- Wall between a vending machine's wet serving space and its freezer and controls; 300 a year.
- Datum (x, z): cabinet centreline, floor. Inside width 957.6 mm, but 917.6 between the front posts, where the wall slides in.
- Frame, M5: x ±447, z 271/781/1301/1811; x −295/115, z 220/332/528/730/1220.
- Units in front, M5: x 180/250/320/385, z 888; x −424/−232, z 972/990; x −415/−245, z 1730; x 360, z 332/528. At z 888: 9 kg, 170 mm out.
- Control plate behind, M5: x 150/426, z 860/1280/1700.
- Motors: x −400/−330/−260, z 1032; pilot 22, four M3 on 28.
- Pumps: same x, z 1525; body 32, M4 at (−22, −22) and (22, 22).
- Switches, z 1785: 22 mm at x 245/305; knob 30 at x 385, M4 ±24.
- Grommets for 32 mm holes: (215, 560), (330, 790), (−390, 310), (185, 1785), (35, 215), (−90, 215).
- Freezer at (−90, 975): flange 170 × 130, in foam 176 × 170 that runs through the wall; its housing, x −190/10, z 885/1225, is welded on in front.
- Hopper behind, rim z 1304, filled from the front.
- Base top z 147. It slides in past a hinge reaching x −411 at z 154 to 162.

Most of the serving units are located by this wall, so I keep it one flat sheet: nearly every position then comes from one laser program. It is 2 mm stainless 304, because mix and sauce splash it and it is washed.

The sheet is 912 mm wide, which passes the front posts by 2.8 mm a side, and ends at z 1840. Below z 168 it narrows to x −408, which passes the hinge by 3 mm.

Frame screws get 6.6 mm holes, 0.8 mm of play a side, to take up the welded frame's scatter. Units that hang in front or behind get pressed-in M5 nuts, since 2 mm of sheet is too thin for a thread. The smallest holes, 3.4 mm for the motors' screws, are wider than the sheet is thick, so the laser cuts them too.

Two windows remain. One of 180 × 172 mm clears the freezer's foam by 2 mm at each side and by 1 mm above and below. The other, 343 × 400 mm with 25 mm corners, starts at z 1310, just above the hopper's rim, and leaves room for an arm and a container of mix.

The part in build123d (millimetres):

```python
"""Bulkhead."""

import math
from build123d import *

RIGHT = (1, 0, 0)
BACK = (0, 1, 0)
CLEAR = {3: 3.4, 4: 4.5, 5: 5.5, 6: 6.6, 8: 9}  # clearance holes
CLINCH_HOLE = {4: 5.4, 5: 6.4, 6: 8.7}


def grid(us, vs):
    """Every pair of the two lists."""
    return [(u, v) for u in us for v in vs]


def ring(diameter, count, start=0, u=0, v=0):
    """Points evenly spaced on a pitch circle about (u, v)."""
    turns = [math.radians(start + 360 * k / count) for k in range(count)]
    return [(u + diameter / 2 * math.cos(a), v + diameter / 2 * math.sin(a)) for a in turns]


FLOOR_Z = 102
ROOF_Z = 1980
MID_Z = (ROOF_Z + FLOOR_Z) / 2
STOUT = 2
HEAVY = 3
RAIL_H = 40
RAIL_TOP = FLOOR_Z + STOUT + RAIL_H
HINGE_X = -466
HINGE_NECK = (31, 55)
GEARMOTOR_PCD = 28
GEARMOTOR_PILOT = 22
AXIS_X = -90
AXIS_Z = 975
BULKHEAD_HALF = 456
BULKHEAD_TOP = 1840
BASE_HALF = 420
BASE_TOP = RAIL_TOP + HEAVY
FRAME_HALF = 205
UPRIGHT_XS = (AXIS_X - FRAME_HALF, AXIS_X + FRAME_HALF)
UPRIGHT_SCREW_ZS = (220, 730, 1220)
POST_SCREW_X, POST_SCREW_ZS = 447, [MID_Z + dz for dz in (-770, -260, 260, 770)]
LOADING_OPENING = (-218, 125, 1310, 1710)  # x and z of the way to the hopper
FLANGE_W = 170
TRAVERSE_Z = 430
BED_SCREW_XS, BED_SCREW_ZS = (*UPRIGHT_XS, 360), (TRAVERSE_Z - 98, TRAVERSE_Z + 98)
CHANNEL_Z = 545
CHAIN_D = 20
CHAIN_END = (40, 26, 28)
CHAIN_Z = CHANNEL_Z + CHAIN_END[2] - CHAIN_D / 2 - 3
DROPPER_X = 150
DROPPER_Z = 915
DROPPER_H = 40
TURRET_R = 100
TURRET_X, CUP_SHELF_Z = DROPPER_X + TURRET_R, DROPPER_Z + DROPPER_H + HEAVY
CUP_SHELF_SCREWS = [(x, -70) for x in (-70, 0, 70, 135)]
TOPPING_X, TOPPING_PITCH, TOPPING_Z = -330, 70, 1010
LANES = [TOPPING_X + k * TOPPING_PITCH for k in (-1, 0, 1)]
AUGER_Z = 22
TOPPING_SHELF_SCREWS = grid((-94, 98), (-20, -38))
PUMP_Z = 1525
PUMP_SCREWS = [(-22, -22), (22, 22)]
POUCH_Z = 1660
POUCH_TRAY_SCREWS = [(-85, 70), (85, 70)]
PANEL_X = 288
PANEL_SCREWS = grid((-138, 138), (860, 1280, 1700))
BUTTONS, BUTTON_D, MAIN_SWITCH_AT, MAIN_SWITCH_SCREWS = [(305, 1785), (245, 1785)], 22, (385, 1785), [(-24, 0), (24, 0)]  # stop and wash; all face the open door
GROMMET_HOLE = 32
GROMMETS = [(215, CHAIN_Z), (330, 790), (-390, 310), (185, 1785), (35, 215), (-90, 215)]  # carrier, cup unit, traverse motor, draw actuator, two drains


def front(y=0):
    """The plane at y, with x and z as its coordinates."""
    return Plane.XZ.offset(-y)


def on_y(y, points):
    return [(x, y, z) for x, z in points]


def moved(points, *by):
    return [tuple(a + b for a, b in zip(p, by)) for p in points]


def seat(point, way):
    """A place at point whose z points along way."""
    return Plane(point, x_dir=BACK if way[0] else RIGHT, z_dir=way).location


def seats(points, way, frame=Pos()):
    return [frame * seat(p, way) for p in points]


def rod(points, way, d, length, mode=Mode.ADD):
    """A round boss from each point along way."""
    with Locations(*seats(points, way)):
        Cylinder(d / 2, length, align=(Align.CENTER, Align.CENTER, Align.MIN), mode=mode)


def holes(points, way, d, depth):
    """A hole from each point along way."""
    rod(points, way, d, depth, Mode.SUBTRACT)


def oblong(plane, size, r=0, at=(0, 0)):
    """Sketch of a rectangle with corners of radius r."""
    with BuildSketch(plane) as sketch, Locations(at):
        RectangleRounded(*size, r) if r else Rectangle(*size)
    return sketch.sketch


def outline(plane, points):
    """Sketch of a polygon; a third number rounds that corner."""
    with BuildSketch(plane) as sketch:
        Polygon(*[p[:2] for p in points], align=None)
        for u, v, *radius in points:
            if radius:
                fillet(sketch.vertices().sort_by_distance((u, v, 0))[0], radius[0])
    return sketch.sketch


UPRIGHT_SCREWS = grid(UPRIGHT_XS, UPRIGHT_SCREW_ZS)
POST_SCREWS = grid((-POST_SCREW_X, POST_SCREW_X), POST_SCREW_ZS)
BED_SCREWS = grid(BED_SCREW_XS, BED_SCREW_ZS)
SHELF_SCREWS = moved(CUP_SHELF_SCREWS, TURRET_X, CUP_SHELF_Z), moved(TOPPING_SHELF_SCREWS, TOPPING_X, TOPPING_Z), moved(POUCH_TRAY_SCREWS, TOPPING_X, POUCH_Z)
FRONT_SCREWS, BACK_SCREWS = BED_SCREWS[4:] + sum(SHELF_SCREWS, []), moved(PANEL_SCREWS, PANEL_X, 0)  # by the side of the bulkhead that they go in from
AUGER_MOTOR_SCREWS = [p for x in LANES for p in ring(GEARMOTOR_PCD, 4, 45, x, TOPPING_Z + AUGER_Z)]
SAUCE_PUMP_SCREWS = [p for x in LANES for p in moved(PUMP_SCREWS, x, PUMP_Z)]

x0, x1, z0, z1 = LOADING_OPENING
notch, foot = BASE_TOP + 21, -HINGE_X - HINGE_NECK[1] - 3  # it slides in past the lower hinge
with BuildPart() as part:
    extrude(outline(front(), [(-foot, BASE_TOP + 1), (BASE_HALF, BASE_TOP + 1), (BASE_HALF, notch), (BULKHEAD_HALF, notch), (BULKHEAD_HALF, BULKHEAD_TOP, 5),
                              (-BULKHEAD_HALF, BULKHEAD_TOP, 5), (-BULKHEAD_HALF, notch), (-foot, notch)]), -STOUT)
    extrude(oblong(front(), (x1 - x0, z1 - z0), 25, ((x0 + x1) / 2, (z0 + z1) / 2)), -STOUT, mode=Mode.SUBTRACT)
    extrude(oblong(front(), (FLANGE_W + 10, 172), 5, (AXIS_X, AXIS_Z)), -STOUT, mode=Mode.SUBTRACT)
    for points, d in ((UPRIGHT_SCREWS + POST_SCREWS + BED_SCREWS[:4], CLEAR[6]), (AUGER_MOTOR_SCREWS, CLEAR[3]), (SAUCE_PUMP_SCREWS, CLINCH_HOLE[4]), (GROMMETS, GROMMET_HOLE),
                      (FRONT_SCREWS + BACK_SCREWS, CLINCH_HOLE[5]), (BUTTONS, BUTTON_D + 0.5), ([MAIN_SWITCH_AT], 32), (moved(MAIN_SWITCH_SCREWS, *MAIN_SWITCH_AT), CLEAR[4]),
                      ([(x, TOPPING_Z + AUGER_Z) for x in LANES], GEARMOTOR_PILOT + 0.2), ([(x, PUMP_Z) for x in LANES], 34)):
        holes(on_y(0, points), BACK, d, STOUT)

result = part.part
```
